This inner half of a toy robot's right lower leg slides 25 mm rearward on the thigh, thrown by a spring (100,000 a year). From the hip on the thigh's axis (x rearward, y outboard, z up; mm), the thigh is 16.4 wide, 15.2 high and ends at x 96.3, with a cross slot 5 high from x 46.4, in which its 7 mm spring pushes with 7.9 N at x 47, while a hook holds the leg in at x 25, y −14.7 to −11.1, reaching down to z 12.7. The outer fender meets it at y 15.2, with 5.4 screw bosses at x/z 33.5/21.5 and 99.5/13.5 (ends at y 17) and 101.3/−1 (y 10.7), the heel begins at x 107.6 with a lug 11.2 high entering at y 11.8 to 15, a hanging fist needs x below 18.7 free outboard of y 10.8, and a 2.5 guide pin, 27 long with a 6 mm knurl, must point forward at y 4.2, z 11.9, its nose at x 15.3.

Spring, hook and guide pin all act on this half, so it carries them; the fender closes it, guides the thigh's outboard face and stops the leg at 25 mm. It is an ABS moulding, open toward the fender.

A tunnel with walls of about 2 mm guides the thigh. Its play is 0.1 mm a side at the floor, and draft opens it to 0.3 mm above and below the thigh's outboard face. Across it stands a blade, 3.7 mm thick and 4 mm high at its tip, that passes through the thigh's slot and takes the spring. Draft makes its root 4.05 mm thick and 4.35 mm high, and the stress there is 7.9 × 8.3 / (4.35 × 4.05² / 6) = 5.5 MPa.

On top, a rib under 4 mm thick reaches inboard to the hook, which drops behind it. Beside it a block holds the guide pin; a window splits its hole, and the 6.8 mm behind the window grips the long knurl.

A 2 mm flange meets the fender and starts behind the fist's lane. Screw wells with collars take the fender's bosses, and the rear end is open for the heel's lug.

The part in build123d (millimetres):

```python
"""Right shin, drawn in the whole car's frame: the hip from which the brief measures is at (119.5, 17.3, 18.5), and the axes point the same way."""

from functools import cache
from itertools import accumulate
from math import copysign, radians, sin, sqrt, tan
from build123d import *

WALL, DRAFT, RIB_DRAFT, PIN_DRAFT, SHUT_DRAFT = 1.8, 1, 0.7, 0.6, 4
PLAY = 0.1  # a side at a face
SMOOTH = -1
CLEAR_D = 2.9
BOSS_D = 5.4
WELL_D = 5.4
TUBE_D = 8
SCREW_FLOOR = 1.4
COLLAR = 0.9
PIN_D = 2.5
GUIDE_PIN_L = 27
FAST = 0.12
AXLE_Z = 18.5
BELLY = 4
HIP_X = 119.5
HIP_Y = 17.3
ARM_Y = 33.3
FIST_HALF = 5.2
THIGH_HALF = 8.2
THIGH_T = 7.6
BLADE_X = 47
BLADE_T = 4
BLADE_HALF = 2.2
KNEE_X, KNEE_Y = 138.2, ARM_Y + FIST_HALF + 0.8  # the knee is cut back so far for the hanging fist
SHIN_X = 140.6
SHIN_END = 227
SHIN_INNER = 6.9
SHIN_PLATE = 30.5
SHIN_SEAM = 32.5
SHIN_TOP = 28.4
CALF_Y = 25
FENDER_SIDE = [(132.3, 1), (132.3, 29, 4), (150, 50.3, 6), (182, 50.6, 20), (210, 40.5, 12), (SHIN_END, 40.7, 4), (SHIN_END, 1)]  # at the seam
SHIN_SCREWS = [(153, 40), (219, 32)]
SHIN_SEAT = 32.9
HEEL_SCREW = (220.8, 17.5)
HEEL_SEAT = 26.6
LATCH_X, LATCH_FACE, LATCH_TOP, LATCH_Y, GUIDE_PIN, GUIDE_PIN_X = 141, 144.5, 33.2, 2.5, (21.5, 30.4), 134.8
PIN_WINDOW, PIN_BLOCK_END = [(143.2, 19.2, 0.5), (155, 19.2, 0.5), (155, 29, 0.5), (143.2, 29, 0.5)], GUIDE_PIN_X + GUIDE_PIN_L
HEEL_LUG = 5.6


def X(u, v, w):
    return Vector(w, u, v)


def Y(u, v, w):
    return Vector(u, w, v)


def Z(u, v, w):
    return Vector(u, v, w)


def rect(u0, u1, v0, v1, radius=0):
    return [(u0, v0, radius), (u1, v0, radius), (u1, v1, radius), (u0, v1, radius)]


def circles(spots, diameter):
    return [(u, v, diameter) for u, v in spots]


def inset(shape, by, foot=False):
    """The shape made smaller all round; with foot, its closing edge stays."""
    if isinstance(shape, tuple):
        return (shape[0], shape[1], shape[2] - 2 * by)
    points, out = [Vector(p[0], p[1]) for p in shape], []
    hand = copysign(1, sum(a.cross(b).Z for a, b in zip(points, points[1:] + points[:1])))
    for k, p in enumerate(points):
        a, b = (p - points[k - 1]).normalized(), (points[(k + 1) % len(points)] - p).normalized()
        before, after = by * (not foot or k > 0), by * (not foot or k < len(points) - 1)
        bend = a.cross(b).Z
        p += (b * before - a * after) * hand / bend if abs(bend) > 1e-4 else Vector(-a.Y, a.X) * by * hand
        radius = shape[k][2] if len(shape[k]) > 2 else 0
        out.append((p.X, p.Y, max(radius - by * copysign(1, bend * hand), 0.2) if radius > 0 else radius))
    return out


def sketch(plane, level, shape):
    """The shape as a face at that level."""
    if isinstance(shape, tuple):
        u, v, diameter = shape
        centre = plane(u, v, level)
        seam = plane(u + 0.8, v + 0.6, level) - centre
        return Face(Wire.make_circle(diameter / 2, Plane(centre, x_dir=seam, z_dir=seam.cross(plane(u, v + 1, level) - centre))))
    points, radii = [plane(p[0], p[1], level) for p in shape], [p[2] if len(p) > 2 else 0 for p in shape]
    if set(radii) == {SMOOTH}:
        return Face(Wire([Edge.make_spline(points, periodic=True, parameters=list(range(len(points) + 1)))]))
    edges, run = [], []
    for k in [*range(len(points)), 0]:
        p, radius = points[k], radii[k]
        if radius == SMOOTH:
            run.append(p)
            continue
        a, b = (points[k - 1] - p).normalized(), (points[(k + 1) % len(points)] - p).normalized()
        half = radians(a.get_angle(b)) / 2
        enter, leave = p + a * radius / tan(half), p + b * radius / tan(half)
        if len(run) > 1:
            steps = [0, *accumulate(sqrt((q - o).length) for o, q in zip(run, run[1:] + [enter]))]
            edges.append(Edge.make_spline(run + [enter], parameters=[s / steps[-1] for s in steps]))
        elif run and (enter - run[0]).length > 1e-4:
            edges.append(Edge.make_line(run[0], enter))
        if radius and (k or not run):
            edges.append(Edge.make_three_point_arc(enter, p + (a + b).normalized() * radius * (1 / sin(half) - 1), leave))
        run = [leave]
    return Face(Wire(edges))


def flank(a, b):
    """The face between an edge and the same edge at the next level."""
    corners = [a @ 0, a @ 1, b @ 1, b @ 0]
    flat = a.geom_type == GeomType.LINE and abs((a % 0).cross(b @ 0 - a @ 0).dot(b % 0)) < 1e-8
    return Face(Wire.make_polygon(corners)) if flat else Shell.make_loft([Wire([a]), Wire([b])], ruled=True).face()


def prism(plane, start, end, shape, draft=DRAFT, edge=0, widest=None, far=None):
    """The shape drawn from start to end, with draft away from start (or from the level widest), and an edge radius at the end, where it may become the shape far."""
    widest = start if widest is None else widest
    levels = [start, widest, end] if min(start, end) < widest < max(start, end) else [start, end]
    faces = [sketch(plane, w, inset(far if far and w == end else shape, abs(w - widest) * tan(radians(draft)))) for w in levels]
    if draft:
        solid = Solid(Shell([faces[0], faces[-1], *(flank(*pair) for a, b in zip(faces, faces[1:]) for pair in zip(a.edges(), b.edges()))]))
    else:
        solid = Solid.extrude(faces[0], plane(0, 0, end) - plane(0, 0, start))
    if edge:
        solid = solid.fillet(edge, solid.faces().sort_by(lambda f: (f.center() - faces[-1].center()).length)[0].edges())
    return solid


def pad(plane, start, end, *shapes, within=None, outside=(), mode=Mode.ADD, **form):
    """Adds the shapes from start to end, as far as they lie within one body and outside others."""
    solids = [prism(plane, start, end, shape, **form) for shape in shapes]
    if within:
        solids = [part for solid in solids for part in solid.intersect(within).solids()]
    for other in outside:
        solids = [part for solid in solids for part in solid.cut(other).solids()]
    add(solids, mode=mode)


def pocket(plane, start, end, *shapes, **form):
    pad(plane, start, end, *shapes, mode=Mode.SUBTRACT, **form)


def hole(plane, start, end, *shapes):
    pocket(plane, start, end, *shapes, draft=0)


def pin_hole(plane, mouth, end, spot, diameter):
    """A cored hole with a lead-in."""
    hole(plane, mouth, end, (*spot, diameter))
    way = copysign(1, end - mouth)
    pocket(plane, mouth - way * 0.01, mouth + way * 0.5, (*spot, diameter + 0.5), draft=30)


def screw_wells(plane, face, seat, spots, within=None):
    """Wells from the face down to the screws' seats; each has a collar that takes the boss of the other half."""
    way = copysign(1, seat - face)
    tip = seat + way * SCREW_FLOOR
    pad(plane, tip + way * COLLAR, face + way * 0.9, *circles(spots, TUBE_D), draft=-RIB_DRAFT, within=within)
    pocket(plane, seat, face - way, *circles(spots, WELL_D), draft=-RIB_DRAFT)
    pocket(plane, tip, tip + way * 2 * COLLAR, *circles(spots, BOSS_D + 0.2), draft=-5)
    hole(plane, seat, tip, *circles(spots, CLEAR_D))


def calf_side():
    """The inner shin's bulge beside the fender's top."""
    return [(165, SHIN_TOP - 2, 2.5), (175, 49.8, 5), (182.5, 49.9, 16), (210, 40, 12), (SHIN_END - 0.1, 40.2, 4), (SHIN_END - 0.1, SHIN_TOP - 4, 2.5), (170, SHIN_TOP - 4, 2.5)]


def shin_rooms():
    """The thigh's tunnel, and the hollows of the guide pin's block and of the calf."""
    tunnel = THIGH_T + PLAY
    return [prism(Y, HIP_Y - THIGH_HALF - PLAY, SHIN_SEAM + 1, rect(SHIN_X - 3, SHIN_END - 2.2, AXLE_Z - tunnel, AXLE_Z + tunnel), draft=-RIB_DRAFT),
            prism(Y, GUIDE_PIN[0] + PIN_D / 2 + WALL, SHIN_SEAM + 1, rect(PIN_WINDOW[1][0] + WALL, PIN_BLOCK_END - WALL, SHIN_TOP, LATCH_TOP - WALL, 0.5), draft=-RIB_DRAFT),
            *prism(Y, SHIN_SEAM + 1, CALF_Y + WALL, inset(calf_side(), WALL), draft=2).intersect(prism(Y, SHIN_SEAM + 2, 20, rect(150, 230, SHIN_TOP, 60))).solids()]


def shin_mouth():
    """The tunnel's mouth leans, so that the mould shuts there at an angle."""
    return prism(Z, 0, SHIN_TOP + 1, [(SHIN_X - 5, 0), (SHIN_X + SHIN_PLATE * tan(radians(SHUT_DRAFT)), 0), (SHIN_X + 0.05, SHIN_PLATE), (SHIN_X - 5, SHIN_PLATE)], draft=0)


def knee_notch():
    """The lane in which a hanging fist swings past the knee."""
    return prism(Y, KNEE_Y, SHIN_PLATE - 1, rect(120, KNEE_X, -5, 45), draft=-RIB_DRAFT, widest=KNEE_Y)


def heel_web():
    """Ties the heel screw's well to the end wall."""
    return rect(HEEL_SCREW[0] + 2.9, SHIN_END - 1.2, HEEL_SCREW[1] - 2.4, HEEL_SCREW[1] + 2.4)


def heel_lug_door():
    return prism(Y, HEEL_SEAT + SCREW_FLOOR + COLLAR, SHIN_SEAM + 1, rect(SHIN_END - 3, SHIN_END + 1, HEEL_SCREW[1] - HEEL_LUG - 0.25, HEEL_SCREW[1] + HEEL_LUG + 0.25), draft=-SHUT_DRAFT)


@cache
def make_right_shin():
    blade = HIP_X + BLADE_X
    with BuildPart() as shin:
        pad(Y, SHIN_SEAM, SHIN_PLATE, [(FENDER_SIDE[0][0], BELLY), *FENDER_SIDE[1:-1], (SHIN_END, BELLY)], draft=3, outside=[knee_notch()])
        pad(Y, SHIN_SEAM - 1, SHIN_INNER, rect(SHIN_X, SHIN_END - 0.1, 2 * AXLE_Z - SHIN_TOP, SHIN_TOP, 1.5), draft=RIB_DRAFT, edge=1, outside=[shin_mouth()])
        pad(Y, SHIN_SEAM - 1, CALF_Y, calf_side(), draft=2, edge=2)
        pad(Y, SHIN_SEAM - 1, LATCH_Y, [(LATCH_X, SHIN_TOP - 1), (LATCH_X, LATCH_TOP + 0.2, 1), (LATCH_FACE + 0.25, LATCH_TOP + 0.2), (LATCH_FACE + 0.25, SHIN_TOP - 1)], draft=PIN_DRAFT)  # a hook drops behind this rib
        pad(Y, SHIN_SEAM - 1, PIN_WINDOW[0][1] - 1.7, rect(LATCH_X + 1, PIN_BLOCK_END, SHIN_TOP - 1, LATCH_TOP, 1))
        pocket(Z, SHIN_TOP, 40, PIN_WINDOW, draft=-DRAFT)
        pin_hole(X, PIN_BLOCK_END, LATCH_X - 1, GUIDE_PIN, PIN_D + FAST)
        add(shin_rooms(), mode=Mode.SUBTRACT)
        pad(Y, HIP_Y + THIGH_HALF, SHIN_INNER + 1, rect(blade + 0.13, blade + BLADE_T - 0.17, AXLE_Z - BLADE_HALF + 0.2, AXLE_Z + BLADE_HALF - 0.2), draft=-PIN_DRAFT)  # blade: the spring's seat
        screw_wells(Y, SHIN_PLATE, SHIN_SEAT, SHIN_SCREWS[:1])
        screw_wells(Y, CALF_Y, SHIN_SEAT, SHIN_SCREWS[1:])
        pad(Y, HEEL_SEAT + SCREW_FLOOR + COLLAR, SHIN_INNER + 1, heel_web(), draft=-RIB_DRAFT)
        screw_wells(Y, SHIN_INNER, HEEL_SEAT, [HEEL_SCREW])
        add(heel_lug_door(), mode=Mode.SUBTRACT)
    return shin.part


result = make_right_shin()
```
